Under the hub of a spraying multicopter, this part carries the liquid tank and ties two parallel spars together. Measured from the hub's centre, the spars run along y at x = ±72 mm, are 18.7 mm wide and have flat undersides. M4 bolts enter them from below at y = ±45 and ±120. At y = ±72, M5 nuts on 10 mm washers project from the spars and must stay in place when the part is removed. Four tank posts, 12.7 mm in diameter and threaded M5, hang at (122.3, 19.1), (19.1, 122.3) and the two points opposite. In a 3 g landing each post pulls down with 84 N. Circuit boards above the middle should be exposed as far as possible. Spray mist reaches the area; 100 are needed a year.

The plate must hold four posts that lie off the spars, yet weigh little. I laser-cut it from 6061-T6 sheet and anodise it against the mist; a flat part needs no tooling.

The end strips decide the thickness. Each is 32 mm wide and spans 144 mm between bolts, with a post 19 mm off its middle. The 84 N makes 2.8 N m there. Across the 26.7 mm left beside the post's hole, 2.28 mm sheet sees about 122 MPa, half its yield. Sheet of 1.5 mm would see about 280 MPa and bend for good.

Two tapered ears reach out to x = ±132 for the other posts. The middle is one large opening, which saves weight under the boards. Holes of 12 mm let the plate drop past the M5 nuts and washers, so it comes off while the M5 bolts still hold the hub together.

CAD program (FreeCAD, mm):

```python
"""Lower plate."""

import FreeCAD as App
import Part
from FreeCAD import Vector

BOTH = (-1, 1)
CLEAR = {3: 3.4, 4: 4.5, 5: 5.3}  # clearance holes
TUBE_Y = 72  # from the hub's centre to each spar's middle
SPAR_BOLT, BOX_BOLT = 120, 45  # along a spar; on the lower spars both carry the lower plate
DECK_T, DECK_X, DECK_Y, DECK_SIDE = 2.28, 132, 136, 82  # the lower hub plate
TANK_Z, TANK_TURN = 230, -45
TANK_BOLTS = [(x * 73, y * 100) for x in BOTH for y in BOTH]


def spot(place, x=0, y=0, z=0):
    """A point of a placed piece, in the product's frame."""
    return place.multVec(Vector(x, y, z))


TANK = App.Placement(Vector(0, 0, TANK_Z), App.Rotation(Vector(0, 0, 1), TANK_TURN))
POSTS = [tuple(spot(TANK, x, y))[:2] for x, y in TANK_BOLTS]
CROSSINGS = [(x * TUBE_Y, y * TUBE_Y) for x in BOTH for y in BOTH]
LOWER_BOLTS = [(x * TUBE_Y, y * r) for x in BOTH for y in BOTH for r in (BOX_BOLT, SPAR_BOLT)]

half = [(DECK_SIDE, -58), (DECK_X, 8), (DECK_X, 30), (DECK_SIDE, 60), (DECK_SIDE, DECK_Y), (-DECK_SIDE, DECK_Y)]
points = [Vector(x, y, 0) for x, y in half + [(-x, -y) for x, y in half]]
outline = Part.Face(Part.makePolygon(points + points[:1]))
plate = outline.extrude(Vector(0, 0, DECK_T))

plate = plate.cut(Part.makeBox(84, 120, DECK_T, Vector(-42, -60, 0)))
for s in BOTH:
    plate = plate.cut(Part.makeBox(122, 48, DECK_T, Vector(-61, s * 80 - 24, 0)))

# the upright edges, at every corner of the outline and the window
corners = [e for e in plate.Edges if abs(e.CenterOfMass.z - DECK_T / 2) < 1e-6]
plate = plate.makeFillet(6, corners)

holes = []
for places, d in ((POSTS, CLEAR[5]), (LOWER_BOLTS, CLEAR[4]), (CROSSINGS, 12)):
    for x, y in places:
        holes.append(Part.makeCylinder(d / 2, DECK_T, Vector(x, y, 0)))
plate = plate.cut(Part.makeCompound(holes))

result = plate
Part.show(result)
```
